- Round body of a smoker's firebox, lying on its side. Datum: its axis and mid-length. Angles run from the front (0°) over the top (90°).
- End caps: outer faces 290 mm apart. Their skirts go over the body, with an inside radius of 140.1 mm, and reach 14 mm in. Each cap's inner corner fills the first 4 mm.
- Lid: inside radius 140.2 mm, 254 mm long, covering −7° to 125°. It closes by lying on the body all round the opening.
- Two hinges are welded on at 131°, 73 mm either side of the middle; they reach 7 mm forward of that line.
- A grate and an ash tray, both 220 mm long, come out through the opening.
- Charcoal burns inside, held off the wall by the tray. Used outdoors.
- At most 1.5 kg.
- 20,000 a year.

The mass limit calls for thin sheet. In 0.8 mm DC01 the body weighs 1.1 kg; at 1.2 mm it would weigh 1.7. The tray keeps coals off the wall, so thin sheet under heat paint will do.

The outside diameter is 280 mm, which leaves 0.1 mm of play inside the skirts. I make it 282 mm long, so each edge stops where the cap's corner begins.

The window runs from −1° to 119° and is 230 mm long. The lid then overlaps it by 12 mm at the ends and 6°, about 15 mm, at front and rear. The grate and tray pass with 5 mm at each end, and the hinges keep 22 mm of sheet in front of them. Corners of 10 mm avoid a sharp notch in the thin sheet.

The window is blanked flat before rolling, which is cheaper than cutting a tube. The butt-welded seam lies at 225°, low at the back and out of sight.

CAD program (CadQuery, mm):

```python
"""Firebox shell."""

from math import cos, radians, sin
import cadquery as cq

THIN = 0.8
DRUM_R = 140
INNER_R = DRUM_R - THIN
FIREBOX_L = 290
CAP_CORNER = 4
SEAM_ANGLE = 225
FIREBOX_LID_L = 254
LID_FROM = -7
LID_TO = 125
LAP, LAP_ANGLE, WINDOW_CORNER = 12, 6, 10  # the lid's overlap


def sind(a):
    return sin(radians(a))


def cosd(a):
    return cos(radians(a))


def rim(angle, r):
    """(y, z) at that angle and radius of a chamber."""
    return -r * cosd(angle), r * sind(angle)


def sheared(body, t):
    """The edges that run through a sheet of thickness t, at its corners."""
    return body.edges().filter(
        lambda e: e.geomType() == "LINE" and abs(e.Length() - t) < 0.01
    )


def sector(start, end, r):
    """A wedge of a chamber's section between two angles."""
    points = [(0, 0), *[rim(a, 2 * r) for a in (end, (start + end) / 2, start)]]
    return cq.Workplane("YZ").polyline(points).close()


length = FIREBOX_L
lid_length = FIREBOX_LID_L

start, end = LID_FROM + LAP_ANGLE, LID_TO - LAP_ANGLE
window = sector(start, end, DRUM_R).extrude(lid_length / 2 - LAP, both=True)

section = cq.Plane(origin=(0, 0, 0), xDir=(0, *rim(SEAM_ANGLE, 1)), normal=(1, 0, 0))
shell = (
    cq.Workplane(section)
    .circle(DRUM_R)
    .circle(INNER_R)
    .extrude(length / 2 - CAP_CORNER, both=True)
    .cut(window)
)
shell = sheared(shell, THIN).fillet(WINDOW_CORNER)

result = shell
```
